Two loose rings clamp a 6.35 mm tube into a stainless port, and this nut drives them in. Positions are at finger tight, from the port's mouth.

- Port: 7/16-20 UNF, full thread from 1.1 to 6.6 mm inside, behind a 9.5 mm nose. A hexagon starts at 10.7 mm.
- Rear ring: flange 8.7 mm in diameter, its front edge 3.8 mm outside. Its heel slopes 15° and begins 4.6 mm outside at the 6.45 mm bore. It needs centring.
- Front ring: 9.1 mm, spreading to about 9.8 mm. Its heel is 2.6 mm outside and moves 0.7 mm closer to the rear ring's heel.
- Drive: 1 1/4 turns by spanner, about 13 kN, then two remakes of 0.16 mm each, without seizing.
- Room: 13 mm outside the mouth, within a 25 mm circle.
- Bakes to 200 °C.
- Volume: 4,000 a year.

Thread engagement and room for travel set the length. At 12.7 mm the nut engages about three threads at finger tight and 4.4 after the pull-up, and it still ends 3.8 mm short of the port's hexagon.

It is turned from drawn 316 hexagon bar, 14.29 mm across flats. Over the thread 80 mm² remains, so 13 kN gives 163 MPa against 310 MPa yield.

Inside, a 6.5 mm hole passes the tube. A 15° shoulder matches the rear ring's heel, and an 8.9 mm recess centres its flange. The bore then steps out to 9.9 mm, so the front ring can spread. The step lies 1.2 mm behind that ring's heel, more than the 0.7 mm it moves back.

The thread is 7.1 mm deep, enough for the pull-up and both remakes. Silver plating inside prevents galling. The shoulder is loaded to about 570 MPa and will bed in, which trial make-ups must check.

CAD program (build123d, mm):

```python
"""Tube nut. z runs from its outer face towards the port, whose mouth is at z = 7.4 at finger tight."""

from math import cos, radians, tan
from build123d import *

def slope(degrees):
    return tan(radians(degrees))


TUBE_FIT = 6.45  # socket and ferrules, for 1/4 inch (6.35) tube
TUBE_DEPTH = 15.2  # tube nut's face to the tube stop
HEX_BEVEL = 30  # degrees, on both ends of the hexagon
EDGE = 0.2
TUBE_THREAD = 11.11
CONE_D = 8.4
CONE_ANGLE = 20
SOCKET_L = 7.8
FRONT_L = 4.1
FRONT_TIP_D = 7.3
CAM_D, CAM_ANGLE = 7.9, 30  # rear cone of the front ferrule
BACK_L = 2.4
BACK_TIP_D = 7.5
DRIVE_ANGLE = 15  # back ferrule's heel and the nut's shoulder
NUT_AF, NUT_L = 14.29, 12.7
NUT_COLLAR_D, NUT_COLLAR_L, NUT_COLLAR_R = 13.7, 2.5, 0.6
NUT_HOLE, NUT_HOLE_CHAMFER = 6.5, 0.1
RECESS_D, RECESS_Z = 8.9, 3.6  # centres the back ferrule; its step stands 1.2 behind the front one
NUT_CORE, NUT_THREAD_L, NUT_MOUTH = 9.9, 7.1, 11.5  # threaded for the pull-up and all remakes
BODY_X = TUBE_DEPTH - SOCKET_L
FRONT_X = BODY_X + (CONE_D - FRONT_TIP_D) / 2 / slope(CONE_ANGLE) - FRONT_L
BACK_X = FRONT_X + (CAM_D - BACK_TIP_D) / 2 / slope(CAM_ANGLE) - BACK_L


def drive_z(d):
    """Depth of the tube nut's conical shoulder at the diameter d."""
    return BACK_X + (d - TUBE_FIT) / 2 * slope(DRIVE_ANGLE)


def bevel(flats, d, z, angle):
    """(diameter, z) steps from d out past a hexagon's corners; a negative angle falls."""
    beyond = flats / cos(radians(30)) + EDGE
    return [(d, z), (beyond, z + (beyond - d) / 2 * slope(angle))]


def half_section(steps):
    """Outline between the axis and a run of (diameter, z) steps."""
    return [(0, steps[0][1]), *[(d / 2, z) for d, z in steps], (0, steps[-1][1])]


def corner(sketch, d, z):
    return sketch.vertices().sort_by_distance((d / 2, z, 0))[0]


NUT_INSIDE = [(NUT_HOLE, drive_z(NUT_HOLE)), (RECESS_D, drive_z(RECESS_D)), (RECESS_D, RECESS_Z), (NUT_CORE, RECESS_Z)]


def union_nut(flats, length, collar, hole_chamfer, inside, thread):
    """Collar at z = 0, threaded mouth on top."""
    collar_d, collar_l, collar_r = collar
    thread_d, thread_l, mouth_d = thread
    hole_d, core_d = inside[0][0], inside[-1][0]
    with BuildPart() as nut:
        with BuildSketch():
            RegularPolygon(flats / 2, 6, major_radius=False)
        extrude(amount=length)
        with BuildSketch(Plane.XZ) as outside:  # collar and both bevels
            Polygon(*half_section([
                (collar_d, 0), *bevel(flats, collar_d, collar_l, HEX_BEVEL),
                *bevel(flats, flats - EDGE, length, -HEX_BEVEL)[::-1]]), align=None)
            fillet(corner(outside, collar_d, 0), collar_r)
        revolve(axis=Axis.Z, mode=Mode.INTERSECT)
        with Locations(Plane.XY.reverse()):
            CounterSinkHole(hole_d / 2, hole_d / 2 + hole_chamfer, counter_sink_angle=90)
        with BuildSketch(Plane.XZ):  # thrust shoulder and chamber
            Polygon(*half_section([*inside, (core_d, length)]), align=None)
        revolve(axis=Axis.Z, mode=Mode.SUBTRACT)
        with Locations((0, 0, length)):  # thread
            CounterSinkHole(thread_d / 2, mouth_d / 2, thread_l, counter_sink_angle=90)
    return nut.part


TUBE_NUT = dict(flats=NUT_AF, length=NUT_L, collar=(NUT_COLLAR_D, NUT_COLLAR_L, NUT_COLLAR_R),
                hole_chamfer=NUT_HOLE_CHAMFER, inside=NUT_INSIDE, thread=(TUBE_THREAD, NUT_THREAD_L, NUT_MOUTH))

result = union_nut(**TUBE_NUT)
```
